- Function: let a belt-pressing wheel ride over steps in a roof while a spring holds it down.
- Datum: the pivot, a fixed 5.94 mm journal 5.4 mm long, 19 mm above the roof. u points toward the wheel, v up.
- The wheel's axle is at u 22, v 0 and needs a firm seat.
- The spring's end pin, 4 mm in diameter, is at u 5, v 23. It pulls toward the wheel's side with 5.3 N and also stands in a fixed 9.8 mm hole, which limits the swing.
- Two arms face each other across one spring, one with u forward, the other with u backward.
- Between wheel and carrier plate there is 5.4 mm of room.
- The wheel needs about 5 N and must rise over 2 mm steps. Set down on one wheel, the machine may load it with 147 N.
- Outdoors; 2,000 a year.

The spring pulls level and the wheel must be pushed down, so the arm is a bell crank. Its legs of 23 and 22 mm turn 5.3 N into 5.3 × 23 / 22 = 5.5 N at the wheel. The pin's play in its hole allows 7 degrees each way, which lifts the wheel 2.7 mm, enough for a 2 mm step.

A flat 5 mm plate fits the 5.4 mm gap and leaves 0.4 mm to turn freely. All three holes go straight through: 6 mm reamed for the pivot, M5 for the wheel's axle and 4 mm for the spring's pin. Turned over, the same piece therefore serves as the opposite arm.

The legs are 11 mm wide and the pivot's eye 13 mm, with a 4 mm radius in the inner corner. With 147 N on the wheel, the eye sees 147 × 22 / 127 = 25 MPa, so mild steel is enough. It is laser-cut, its holes are finished in a jig, and zinc keeps off rust.

The part in OpenSCAD (millimetres):

```openscad
// Presser arm.

$fn = 96;

STUB_D = 6;
PRESSER_ARM_L = 22;
PRESSER_ARM_T = 5;
PRESSER_EAR = [5, 23];
ANCHOR_D = 4;
eps = 0.01;

// A slot of width d from the origin to the tip.
module slot(tip, d) {
    rotate(atan2(tip[1], tip[0]))
        hull() {
            circle(d = d);
            translate([norm(tip), 0]) circle(d = d);
        }
}

module plan() {
    // The inner corner between the two arms is rounded.
    offset(r = -4) offset(delta = 4)
        for (tip = [[PRESSER_ARM_L, 0], PRESSER_EAR])
            slot(tip, 11);
    circle(r = 6.5);
}

module hole(at, d, z0, z1) {
    translate([at[0], at[1], z0 - eps])
        cylinder(d = d, h = z1 - z0 + 2 * eps);
}

difference() {
    linear_extrude(PRESSER_ARM_T) plan();
    hole([0, 0], STUB_D, 0, PRESSER_ARM_T);
    hole([PRESSER_ARM_L, 0], 5, 0, PRESSER_ARM_T);
    hole(PRESSER_EAR, ANCHOR_D, 0, PRESSER_ARM_T);
}
```
